Inside a ceramic vacuum tube, a floating copper shield of about 65 g needs a seat that holds it in place for life. The datum is the ceramic's ledge, which faces up and is ground flat from 46.8 to 50.6 mm across; the bore above it is 51.4 mm. The shield's wall is 44 mm across outside and has a step, starting 5 mm above the ledge, where it widens to 45.2 mm. Both joints are brazed in vacuum above 800 C, and the ceramic then shrinks far less than metal. There is no load beyond weight and the shocks of switching. The yearly need is 20,000.

The ring joins metal to ceramic, so it has to yield on cooling and not pull on the ledge. Soft oxygen-free copper, 0.5 mm thick, does that.

The section is a plain angle. Its flange is 50 mm across. At brazing heat copper outgrows the ceramic by about 0.5 mm, so the ring, if centred, still lies within the 50.6 mm ground seat. Outside the bend, a flat band 1.4 mm wide remains for the braze.

The collar stands 5 mm high, and its top edge catches the shield's step. A bore of 44.2 mm leaves 0.1 mm a side round the wall for filler.

It is stamped as a washer, whose bore is then flanged up. The collar is low enough for annealed copper to stretch in one stroke.

CAD program (FreeCAD, mm):

```python
"""Support ring."""

import math

import FreeCAD as App
import Part
from FreeCAD import Vector

SHEET_PLAY = 0.2
DRAW_RADIUS = 2.5  # bend radius at the middle of drawn sheet, in thicknesses
SHIELD_D = 44
SUPPORT_D, SUPPORT_H, SUPPORT_T = 50, 5, 0.5
SUPPORT_R = (SHIELD_D + SHEET_PLAY + SUPPORT_T) / 2
thickness = SUPPORT_T
radius = DRAW_RADIUS * thickness

# centre of the bend, and the radii of the two sheet faces around it
bend_x = SUPPORT_R + radius
bend_z = thickness / 2 + radius
r_out = radius + thickness / 2
r_in = radius - thickness / 2


def bend_point(r, angle):
    a = math.radians(angle)
    return Vector(bend_x + r * math.cos(a), 0, bend_z + r * math.sin(a))


p1 = Vector(bend_x - r_out, 0, SUPPORT_H)
p2 = bend_point(r_out, 180)
p3 = bend_point(r_out, 270)
p4 = Vector(SUPPORT_D / 2, 0, 0)
p5 = Vector(SUPPORT_D / 2, 0, thickness)
p6 = bend_point(r_in, 270)
p7 = bend_point(r_in, 180)
p8 = Vector(bend_x - r_in, 0, SUPPORT_H)

profile = Part.Wire([
    Part.LineSegment(p1, p2).toShape(),
    Part.Arc(p2, bend_point(r_out, 225), p3).toShape(),
    Part.LineSegment(p3, p4).toShape(),
    Part.LineSegment(p4, p5).toShape(),
    Part.LineSegment(p5, p6).toShape(),
    Part.Arc(p6, bend_point(r_in, 225), p7).toShape(),
    Part.LineSegment(p7, p8).toShape(),
    Part.LineSegment(p8, p1).toShape(),
])

result = Part.Face(profile).revolve(Vector(0, 0, 0), Vector(0, 0, 1), 360)
Part.show(result)
```
